A small steel pinion closes the fingers of a prosthetic hand, and it needs a plain bearing on each side of its teeth. Its journals are 7.96 mm in diameter. One runs in a 3 mm aluminium cheek, the other in a 2.5 mm stainless bridge 7 mm away, and both have reamed 10 mm holes. The gear's push, about 610 N at full grip, falls almost midway, so the worse bearing carries 320 N. The pinion turns back and forth at up to 90 rpm for less than half a second at a time, with grease from assembly only. Forty bearings a year.

Hardened steel should run neither in aluminium nor in stainless, so each hole gets a bush of phosphor bronze. At this speed and for such short moves pressure decides: 320 N / (8 × 2.5 mm) = 16 MPa, which greased bronze takes.

One length serves both places. At 2.5 mm it is flush in the bridge and leaves 0.5 mm free in the thicker cheek, so the fitter cannot mix up two kinds.

The bore is 8 mm, 0.04 mm over the journal, and pressing in takes up part of that. Outside it measures 10.03 mm, a 0.03 mm press, and the 1 mm wall needs no other fixing. The outer edges have 0.3 mm chamfers, so it starts straight from either end. It is turned and reamed in one chucking, which keeps bore and outside on one axis and the gears at their right distance.

The model, in FreeCAD:

```python
"""Grip bush."""

import FreeCAD as App
import Part
from FreeCAD import Vector

GRIP_JOURNAL_D = 8
GRIP_BUSH_D = 10
GRIP_BRIDGE_THICK = 2.5


def tube(bore, outside, z0, z1, edge=0.0):
    body = Part.makeCylinder(outside / 2, z1 - z0, Vector(0, 0, z0))
    if edge:
        rims = [e for e in body.Edges if isinstance(e.Curve, Part.Circle)]
        body = body.makeChamfer(edge, rims)
    return body.cut(Part.makeCylinder(bore / 2, z1 - z0 + 2, Vector(0, 0, z0 - 1)))


GRIP_BUSH = tube(GRIP_JOURNAL_D, GRIP_BUSH_D + 0.03, 0, GRIP_BRIDGE_THICK, 0.3)

result = GRIP_BUSH
Part.show(result)
```
